This upright carries the left end of a dispensing robot's cross beam. Sizes are forward of the base side's rear end and above its lower edge.

- Base side: M6 threads at 30 and 90 forward, 30 and 85 high; 6 mm pins at 60 forward, 26 and 90 high; a cable opening, 48 x 20, at 60 forward, 58 high.
- Beam end, 15 to 101 forward, 466 to 560 high: M6 threads at 28 and 72 forward, 475 and 551 high; 4 mm pins at 83.5 forward, 471.5 and 554.5 high.
- The beam's cable hollow is centred at 39 forward, 513 high. Its belt is adjusted by key at 67 forward, 513 high.
- A cover strip fixes to the front, 21 mm outward of the base side's face, 15 mm above and below 513.
- A cap closes the top, with two M3 screws at 18 and 102 forward, 15 mm outward of the base side's face.
- Five leads and three 4 mm tubes must climb out of sight.
- Load: 78 N sideways at the beam, which holds the top square.
- Outward room: 40 mm. 600 a year.

Leads that must climb out of sight make this a hollow section, and 600 a year pays for an extrusion die. I use 6063, 30 x 90 mm and 562 mm long. The wide walls are 3.5 mm. The narrow ones are 6 mm, enough for the cover's M3 threads in front and the cap's in the top.

In its weak direction the section has I = 123,000 mm⁴. With 78 N, 428 mm above the upper base bolts, and the top held square, it gives about 0.06 mm.

The M6 screws sit inside against the inner wall, so the outer wall has 11 mm access holes. At each joint one pin enters a round hole and the other an upright slot, which sets the angle without needing exact pin spacing. Two openings with rounded corners pass the leads, 48 x 20 below and 34 x 30 above. A 5.5 mm hole through both walls takes the key to the belt's tension screw.

The part in FreeCAD (millimetres):

```python
"""Post left.

The base side's rear end is at y = 490 and its lower edge at z = 20; forward is -y.
The post is drawn on the right and mirrored to the left, where the base side's face is at x = -230.
"""

import FreeCAD as App
import Part
from FreeCAD import Vector

PITCH = {3: 0.5, 4: 0.7, 5: 0.8, 6: 1.0, 8: 1.25}
CLEARANCE = {3: 3.4, 4: 4.5, 5: 5.5, 6: 6.6}
DOWEL = (4, 10)
FRAME_DOWEL = (6, 12)
DOWEL_SLOT = (2, 0.05)  # the second pin of a pair stands in a slot that is so much longer and wider
BASE_X = 230
BASE_BOTTOM = 20
POST_W, POST_FRONT, POST_REAR, POST_TOP = 30, 385, 475, 582
POST_WALL = 3.5
POST_END_WALL = 6
POST_X, POST_Y = BASE_X + POST_W / 2, (POST_FRONT + POST_REAR) / 2
POST_CAP_SCREWS = (-42, 42)
POST_SCREWS = [(y, z) for y in (400, 460) for z in (50, 105)]
POST_DOWELS = [(POST_Y, z) for z in (46, 110)]
DUCT_LOW, DUCT_HIGH = (430, 78, 48, 20), (451, 533, 34, 30)  # cable openings: y, z, width, height
DUCT_CORNER = 6
BEAM_Y = 404
BEAM_Z = 533
BEAM_PORTS = [(b, c) for b in (-38, 38) for c in (-14, -58)]
BEAM_DOWELS = [(b, -2.5) for b in (-41.5, 41.5)]
X_COVER_SCREW_X = 251
COVER_SCREW_B = 15
BED_FLOOR = -22
TENSIONER_T = 6
TENSION_C = BED_FLOOR + TENSIONER_T / 2
UP, DOWN, RIGHT, LEFT, BACK = Vector(0, 0, 1), Vector(0, 0, -1), Vector(1, 0, 0), Vector(-1, 0, 0), Vector(0, 1, 0)


def rounded_box(x, y, z, way, radius):
    """A box between three pairs of limits, with its edges along way rounded."""
    box = Part.makeBox(x[1] - x[0], y[1] - y[0], z[1] - z[0], Vector(x[0], y[0], z[0]))
    return box.makeFillet(radius, [e for e in box.Edges if abs(e.Curve.Direction.dot(way)) > 0.5])


def drill(d, spots, way, depth):
    return [Part.makeCylinder(d / 2, depth, Vector(*spot), way) for spot in spots]


def tap(size, spots, way, depth):
    """Blind threads, with the core hole three pitches deeper."""
    return drill(size, spots, way, depth) + drill(size - PITCH[size], spots, way, depth + 3 * PITCH[size])


def dowel_slot(d, spot, depth):
    """It keeps the piece from turning about the first pin, whatever the distance between the two."""
    x, y, z = spot
    r = (d + DOWEL_SLOT[1]) / 2
    s = (d + DOWEL_SLOT[0]) / 2 - r
    a, b = Vector(x, y + r, z - s), Vector(x, y + r, z + s)
    c, e = Vector(x, y - r, z + s), Vector(x, y - r, z - s)
    slot = Part.Wire([
        Part.LineSegment(a, b).toShape(),
        Part.Arc(b, Vector(x, y, z + s + r), c).toShape(),
        Part.LineSegment(c, e).toShape(),
        Part.Arc(e, Vector(x, y, z - s - r), a).toShape(),
    ])
    return Part.Face(slot).extrude(RIGHT * depth)


def window(y, z, w, h, radius, depth):
    return rounded_box((BASE_X, BASE_X + depth), (y - w / 2, y + w / 2), (z - h / 2, z + h / 2), RIGHT, radius)


BEAM_SCREWS = [(BEAM_Y - c, BEAM_Z + b) for b, c in BEAM_PORTS]
POST_FOOT_DOWELS = [(BASE_X, y, z) for y, z in POST_DOWELS]
POST_HEAD_DOWELS = [(BASE_X, BEAM_Y - c, BEAM_Z + b) for b, c in BEAM_DOWELS]

height = (BASE_BOTTOM, POST_TOP)
upright = rounded_box((BASE_X, BASE_X + POST_W), (POST_FRONT, POST_REAR), height, UP, 2)
upright = upright.cut(rounded_box(
    (BASE_X + POST_WALL, BASE_X + POST_W - POST_WALL),
    (POST_FRONT + POST_END_WALL, POST_REAR - POST_END_WALL),
    height, UP, 1))

cuts = drill(CLEARANCE[6], [(BASE_X, y, z) for y, z in POST_SCREWS + BEAM_SCREWS], RIGHT, POST_WALL)
cuts += drill(11, [(BASE_X + POST_W, y, z) for y, z in POST_SCREWS + BEAM_SCREWS], LEFT, POST_WALL)  # access for the screws
for d, (first, second) in ((FRAME_DOWEL[0], POST_FOOT_DOWELS), (DOWEL[0], POST_HEAD_DOWELS)):
    cuts += drill(d, [first], RIGHT, POST_WALL)
    cuts.append(dowel_slot(d, second, POST_WALL))
cuts += drill(3, [(X_COVER_SCREW_X, POST_FRONT, BEAM_Z + s * COVER_SCREW_B) for s in (-1, 1)], BACK, POST_END_WALL)
cuts += tap(3, [(POST_X, POST_Y + y, POST_TOP) for y in POST_CAP_SCREWS], DOWN, 7)
for duct in (DUCT_LOW, DUCT_HIGH):
    cuts.append(window(*duct, DUCT_CORNER, POST_WALL))
cuts += drill(5.5, [(BASE_X, BEAM_Y - TENSION_C, BEAM_Z)], RIGHT, POST_W)  # for the key to the tension screw

upright = upright.cut(cuts).removeSplitter()

result = upright.mirror(Vector(0, 0, 0), RIGHT)
Part.show(result)
```
